- Closes the gear room of a painting robot's wrist, on a flat face cut at 45° across the housing's corner.
- The face is an oval of about 115 × 86 mm, cut off at one end by the housing's end face in a straight edge 39 mm long. The opening in it is about 85 × 54 mm.
- The housing is aluminium, and has depth for short threads in the land round the opening.
- Grease inside, charged powder outside: IP65.
- The cover is painted, and must be earthed to the housing, or the powder could charge it until it sparks.
- The powder hose can brush over the outside as the wrist turns, so nothing may catch it.
- It comes off when the gears are fitted or inspected.
- No working load beyond knocks.
- One per robot, 60 a year.

The face leaves a land about 15 mm wide round the opening, and the cover should use it as a seal. I make an ellipse of 112 × 82 mm, which leaves a ledge only 1 to 2 mm wide at the ends and sides. At the two corners of the face's straight edge the ledge grows to nearly 7 mm, and powder must be blown off there at a change of colour. It is bedded in sealant, so it needs no groove. The sealant insulates it, so the screws earth it: their seats and threads stay bare of paint and anodising, and each time the cover is fitted, a meter must show the path through the housing to the robot's earth. It is held on the bare seat of the last screw before that screw goes in, as paint hides the rest of the cover.

Aluminium 6061 keeps weight off the wrist. At 60 a year it is milled from plate, since the outline, chamfer and screw seats come from one side in one clamping. At 5 mm it is thick enough to sink the screw heads fully.

Four countersunk M3 screws stand on a 44 × 62 mm rectangle, where the land is wide enough for their threads. With flush heads and a 2.5 mm chamfer round the edge, the hose slides over it.

The model, in build123d:

```python
"""Mitre cover."""

from types import SimpleNamespace as Sizes
from build123d import *

CLEAR = {3: 3.4, 4: 4.5, 5: 5.5, 6: 6.6, 8: 9, 10: 11, 12: 13.5, 16: 17.5}
SUNK_HEAD = 2.24
MITRE_COVER = Sizes(long=112, wide=82, thick=5, edge=2.5, screws=(44, 62))
SUNK = (Align.CENTER, Align.CENTER, Align.MAX)


def border(wide, high, across=2, down=2, about=(0, 0)):
    """Evenly spaced points round a rectangle."""
    return [(about[0] + wide * (i / (across - 1) - 0.5), about[1] + high * (j / (down - 1) - 0.5))
            for i in range(across) for j in range(down) if i in (0, across - 1) or j in (0, down - 1)]


def on_top(points, z):
    """Mouths of holes in a face that looks up. A mouth's z points out of the metal, as a screw's does."""
    return [Pos(x, y, z) for x, y in points]


def drilled(mouths, d, depth):
    with Locations(*mouths):
        Cylinder(d / 2, depth, align=SUNK, mode=Mode.SUBTRACT)


def countersunk(mouths, d, depth):
    drilled(mouths, CLEAR[d], depth)
    with Locations(*mouths):
        Cone(d / 2, SUNK_HEAD * d / 2, (SUNK_HEAD - 1) * d / 2, align=SUNK, mode=Mode.SUBTRACT)


MITRE_SCREWS = border(*MITRE_COVER.screws)

c = MITRE_COVER
with BuildPart() as cover:
    with BuildSketch():
        Ellipse(c.long / 2, c.wide / 2)
    extrude(amount=c.thick)
    chamfer(cover.edges().group_by(Axis.Z)[-1], c.edge)
    countersunk(on_top(MITRE_SCREWS, c.thick), 3, c.thick)

result = cover.part
```
